This is the left upper arm of a gesturing classroom robot, from shoulder to elbow.

Datum: centre of the shoulder ring's outer face, arm hanging; x outward, y back, z up.

1. Shoulder: a 76 mm ring lies against x = 0. From it stands a 34 mm square peg, 14 long, corners 4 mm, with one corner pointing up. Its upper-rear and lower-rear faces each hold a flush M3 insert at x = 7.5.
2. Elbow: a face at z = −166, centred on x = 25, oval, 50 along x by 54 along y. It receives a glued oval dowel, 40 × 42, which enters 8 mm.
3. Room: the robot's side comes to x = −9 at z = −68. Outward, stay within x = 80.
4. Load: 2.5 N m about the x axis at most. The whole arm should weigh about 0.3 kg.
5. No wires pass through. Screws must not show from the front.
6. White, painted, smooth to the touch; ten a year.

A rounded, light, painted form at ten a year suits filament printing in PETG. The skin bends from the 76 mm shoulder down to the elbow oval, reaching x = 59 outward and −6 inward. It is a 3 mm shell, solid only where it is held: the first 16 mm at the shoulder and the last 8 mm at the elbow.

The square socket is 34.4 mm wide, 0.2 mm clear a side. I shift it forward by 0.28 mm, so its two rear faces bear on the peg when the screws pull. That takes out the play. The peg's faces are flat over 26 mm, so at 2.5 N m two opposite faces press near their ends with about 2.5 / 0.026 = 96 N.

Both screws enter from behind through counterbores, with 5 mm of plastic under their heads.

The arm prints standing on its elbow. The socket then stands on a corner, and its 45 degree walls close without support. The solid shoulder end does need support inside: at z = −45 its underside hangs almost level, about 12 mm out into the hollow. That support comes out through the elbow's opening. The elbow socket has 0.2 mm a side for glue.

CAD program (CadQuery, mm):

```python
"""Left upper arm."""

import math
import cadquery as cq

WALL = 3
FIT = 0.2
GLUE = 0.2
SHOULDER_D = 76
UPPER_ARM = [((0, -38), (0, 38), 38), ((2, -39), (14, 33.5), 37.5), ((3, -41), (27, 24), 37), ((3, -44), (39, 12), 36), ((2, -48), (49, -5), 35),
             ((0, -54), (54.5, -25), 34), ((-2.5, -63), (58, -47), 33.5), ((-5, -77), (59, -70), 33), ((-6, -95), (57.5, -95), 32.5), ((-5.5, -120), (55, -120), 31),
             ((-3, -144), (52, -144), 29), ((0, -166), (50, -166), 27)]
ELBOW_X = 25
ELBOW_Z = -166
CLEAR = {3: 3.4, 4: 4.5}
COUNTERBORE = 6.5
SEAT_T = 5
SPIGOT = 34
ARM_SCREW_Z = 7.5
ARM_PLUG = 16
SLEEVE, SLEEVE_L = (20, 21), 8


def upper_arm_body(inset=0):
    """Ellipses that fan round the shoulder's bend and run down to the elbow."""
    middles, sections = [], []
    for (x0, z0), (x1, z1), depth in UPPER_ARM:
        across = cq.Vector(x1 - x0, 0, z1 - z0)
        middle = cq.Vector((x0 + x1) / 2, 0, (z0 + z1) / 2)
        plane = cq.Plane(origin=middle, xDir=(0, 1, 0), normal=cq.Vector(0, 1, 0).cross(across))
        middles.append(middle)
        sections.append(cq.Workplane(plane).ellipse(depth - inset, across.Length / 2 - inset).val())
    return cq.Workplane(obj=cq.Solid.sweep_multi(sections, cq.Edge.makeSpline(middles)))


def rod(plane, d, low, high):
    return cq.Workplane(plane).workplane(offset=low).circle(d / 2).extrude(high - low)


def polar(r, angle):
    return r * math.cos(math.radians(angle)), r * math.sin(math.radians(angle))


ARM_SCREW_WAYS = [(0, *polar(1, a)) for a in (45, -45)]


def make_left_upper_arm():
    below = cq.Workplane("XY", origin=(0, 0, ELBOW_Z + SLEEVE_L)).rect(200, 200).extrude(-50)
    room = upper_arm_body(WALL).cut(rod("YZ", SHOULDER_D + 14, -10, ARM_PLUG)).cut(below)
    arm = upper_arm_body().cut(room)

    # The square socket stands on a corner, and bears on the two faces that the screws draw up
    socket = (
        cq.Workplane("YZ", origin=(0, -FIT * math.sqrt(2), 0))
        .transformed(rotate=(0, 0, 45))
        .rect(SPIGOT + 2 * FIT, SPIGOT + 2 * FIT)
        .extrude(ARM_PLUG + 1)
        .edges("|X")
        .fillet(3)
    )
    arm = arm.cut(socket)
    for way in ARM_SCREW_WAYS:
        plane = cq.Plane(origin=(ARM_SCREW_Z, 0, 0), xDir=(1, 0, 0), normal=way)
        arm = arm.cut(rod(plane, CLEAR[3], 0, SPIGOT / 2 + SEAT_T))
        arm = arm.cut(rod(plane, COUNTERBORE, SPIGOT / 2 + SEAT_T, SHOULDER_D))

    sleeve = (
        cq.Workplane("XY", origin=(ELBOW_X, 0, ELBOW_Z))
        .ellipse(*(half + GLUE for half in SLEEVE))
        .extrude(SLEEVE_L + 1)
    )
    return arm.cut(sleeve)


result = make_left_upper_arm()
```
